This shaft carries a track's sprocket and takes its torque from a gearbox.

Positions are along the axis, outward from the machine's centre plane, in mm:
- Gearbox: hollow shaft DIN 5480 N 45 × 2 × 30 × 21, from 95 to 150, without a pilot.
- Two 30210 taper roller bearings, back to back, outer faces at 197.25 and 260.75. An M50 × 1.5 nut, 11 thick, sets them from the gearbox's side.
- Seal for a 60 mm surface, 263 to 273.
- Sprocket hub from 275 to 350: 50 mm pilot bore, then a spline of module 1.5, 25°, 31 teeth from 312. A retainer with two M10 bolts, 13 off the axis, holds it.

Loads: 1,540 N m peak; on landing, 8.7 kN radially at 300 and 7 kN sideways at 205 mm radius.

The shop has no 30° hob. 300 a year.

Everything slides on from one end or the other, so the shaft is thickest at a 60 mm collar between bearing and hub. The collar stops both, and the seal runs on it.

It is turned from 42CrMo4, 249 mm long, and its seats are ground. The bearing seats are 0.02 mm over 50 mm, because the shaft turns. The hub's pilot is 0.02 mm under, so the hub comes off. Small undercuts let the wheel grind up to the collar. Their 1 mm radius runs on 0.5 mm deep into the collar's faces. If it only touched them, it would leave a 0.3 mm ridge with a sharp corner at the collar's foot, where the shaft is bent most.

Behind each spline is a neck with 4 mm radii, where the cutter runs out. The thinner one, 39 mm, sees 132 MPa of shear at 1,540 N m. Beside the collar, landing load and peak torque together give about 190 MPa. The hub's spline is hobbed; the gearbox's is milled, for want of the hob. With play on its flanks and no pilot, it works as a coupling.

CAD program (build123d, mm):

```python
"""Drive shaft. The gearbox's spline has play on its flanks and no pilot, so that it works as a coupling.

The peak torque presses its flanks with 50 MPa, and shears the neck behind it with 130."""

import math
from collections import namedtuple
from build123d import *

DOWN = (Align.CENTER, Align.CENTER, Align.MAX)
CUT = Mode.SUBTRACT
SIDES = (1, -1)  # right, left
PITCH = {3: 0.5, 4: 0.7, 5: 0.8, 6: 1, 8: 1.25, 10: 1.5, 12: 1.75, 16: 2, 24: 3}
TAP_DRILL = {3: 2.5, 4: 3.3, 5: 4.2, 6: 5, 8: 6.8, 10: 8.5, 12: 10.2, 16: 14, 24: 21}
Taper = namedtuple("Taper", "bore outside width cone_w cup_w corner roller count angle lean apex reach")
DRIVE_BEARING = Taper(50, 90, 21.75, 20, 17, 1.5, 9.4, 20, 15.996, 14.12, -127.99, 143.474)  # 30210
SLIP = 0.02
GRIP = 0.02
CUP_BACKS = (219, 239)
CONE_BACKS = (CUP_BACKS[0] - DRIVE_BEARING.width, CUP_BACKS[1] + DRIVE_BEARING.width)
SEAL = (60, 95, 10)
SHAFT_X = (100, 349)
SHAFT_THREAD_X = (184, 199)
Spline = namedtuple("Spline", "module teeth angle shift root shaft hub low high")  # the profile's shift is in mm; diameters: the shaft's root, and its and the hub's flanks from and to
GEAR_SPLINE = Spline(2, 21, 30, 0.4, 39.2, (40.3, 44.6), (41, 45), SHAFT_X[0], 150)  # DIN 5480 W 45 x 2 x 30 x 21 with a full-radius root, in the gearbox's N 45 x 2 x 30 x 21
HUB_SPLINE = Spline(1.5, 31, 25, 0, 42.75, (42.75, 49.5), (43.5, 50), 312, SHAFT_X[1])  # the maker's own, on shaft and hub
BACKLASH = 0.1
Neck = namedtuple("Neck", "d low high")  # behind each spline, where its cutter runs out; the sides rise at 45 degrees
GEAR_NECK, HUB_NECK, NECK_R = Neck(39, 153, 178), Neck(42.5, 295, 309), 4
HUB_X = (275, 350)
UNDERCUT_R, UNDERCUT = 1, 0.3  # where the ground seats meet the seal's collar
UNDERCUT_X = (CONE_BACKS[1] - UNDERCUT_R / 2, HUB_X[0] + UNDERCUT_R / 2)  # they run on into the collar's faces, so that no ridge stays at its foot
RETAINER_SCREW = 13
RETAINER_THREAD = (10, 22)


def outline(points, plane=Plane.XY):
    """A polygon; a third number rounds that corner."""
    with BuildSketch(plane) as sketch:
        Polygon(*[p[:2] for p in points], align=None)
        for p in points:
            if len(p) > 2:
                fillet(sketch.vertices().sort_by_distance(p[:2])[0], p[2])
    return sketch.sketch


def half_section(points):
    """Radius and height of a turned piece; a third number chamfers that corner."""
    corners = []
    for before, p, after in zip(points[-1:] + points, points, points[1:] + points):
        here = Vector(p[:2])
        corners += [here + (Vector(q[:2]) - here).normalized() * p[2] for q in (before, after)] if len(p) > 2 else [here]
    return outline([(c.X, c.Y) for c in corners], Plane.XZ)


def spline_base(spline):
    """The radius of the involutes' base circle."""
    return spline.module * spline.teeth / 2 * math.cos(math.radians(spline.angle))


def spline_half(spline, r, hub=False):
    """Half the angle that a tooth of the shaft, or the space for it in the hub, takes at this radius."""
    angle, slope = math.radians(spline.angle), math.acos(spline_base(spline) / r)
    thickness = spline.module * math.pi / 2 + 2 * spline.shift * math.tan(angle) - (0 if hub else BACKLASH)
    return math.degrees(thickness / (spline.module * spline.teeth) + math.tan(angle) - angle - math.tan(slope) + slope)


def spline_flank(spline, hub=False):
    """Radius and half angle at a flank's foot, middle and tip."""
    foot, tip = (d / 2 for d in (spline.hub if hub else spline.shaft))
    return [(r, spline_half(spline, r, hub)) for r in (foot, (foot + tip) / 2, tip)]


def polar(r, angle):
    return r * math.cos(math.radians(angle)), r * math.sin(math.radians(angle))


def spline_section(spline, z, hub=False):
    flank, step = spline_flank(spline, hub), 360 / spline.teeth
    (start, foot), _, (tip, crest) = flank
    root = start if hub else spline.root / 2
    with BuildSketch(Plane.XY.offset(z)) as section:
        with BuildLine():
            for turn in (k * step for k in range(spline.teeth)):
                for s in SIDES:
                    ThreePointArc(*[polar(r, turn + s * half) for r, half in flank])
                ThreePointArc(*[polar(tip, turn + a) for a in (-crest, 0, crest)])
                ThreePointArc(polar(start, turn + foot), polar(root, turn + step / 2), polar(start, turn + step - foot))
        make_face()
    return section.sketch


def sink(d, depth, places):
    """Holes in the open part, down from each place."""
    with Locations(*places):
        Cylinder(d / 2, depth, align=DOWN, mode=CUT)


def tap(d, depth, places):
    """Blind threads in the open part, drilled three pitches deeper."""
    sink(d, depth, places)
    sink(TAP_DRILL[d], depth + 3 * PITCH[d], places)


def lifted(places, z):
    return [(x, y, z) for x, y in places]


RETAINER_HOLES = [(s * RETAINER_SCREW, 0) for s in SIDES]


def drive_shaft_blank():
    """Turned, before its necks are sunk and its splines cut."""
    (low, high), seat, collar = SHAFT_X, DRIVE_BEARING.bore / 2, SEAL[0] / 2
    gear, hub = (spline.shaft[1] / 2 for spline in (GEAR_SPLINE, HUB_SPLINE))
    with BuildPart() as shaft:
        revolve(half_section([(0, low), (gear, low, 1), (gear, GEAR_NECK.high), (seat, GEAR_NECK.high),
                              (seat, SHAFT_THREAD_X[1]), (seat + GRIP / 2, SHAFT_THREAD_X[1] + 1), (seat + GRIP / 2, CONE_BACKS[1]), (collar, CONE_BACKS[1], 1.5), (collar, HUB_X[0], 0.5),
                              (seat - SLIP / 2, HUB_X[0]), (seat - SLIP / 2, HUB_NECK.high - 1), (hub, HUB_NECK.high), (hub, high, 1), (0, high)]), Axis.Z)
    return shaft.part


def toothed(spline, neck):
    """From the shaft's end to the floor of the neck."""
    return min(spline.low, neck.high - NECK_R / 2), max(spline.high, neck.low + NECK_R / 2)


def along(z):
    return Pos(0, 0, z)


clear = SEAL[0] / 2
with BuildPart() as shaft:
    add(drive_shaft_blank())
    for d, low, high in (GEAR_NECK, HUB_NECK):
        rise = clear - d / 2
        revolve(outline([(clear, low - rise), (clear, high + rise), (d / 2, high, NECK_R), (d / 2, low, NECK_R)], Plane.XZ), Axis.Z, mode=CUT)
    with Locations(*map(along, UNDERCUT_X)):
        Torus(DRIVE_BEARING.bore / 2 - UNDERCUT + UNDERCUT_R, UNDERCUT_R, mode=CUT)
    for spline, neck in ((GEAR_SPLINE, GEAR_NECK), (HUB_SPLINE, HUB_NECK)):
        low, high = toothed(spline, neck)
        with BuildSketch(Plane.XY.offset(low)) as gaps:
            Circle(clear)
            add(spline_section(spline, 0), mode=CUT)
        extrude(gaps.sketch, high - low, mode=CUT)
    tap(*RETAINER_THREAD, lifted(RETAINER_HOLES, SHAFT_X[1]))

result = shaft.part
```
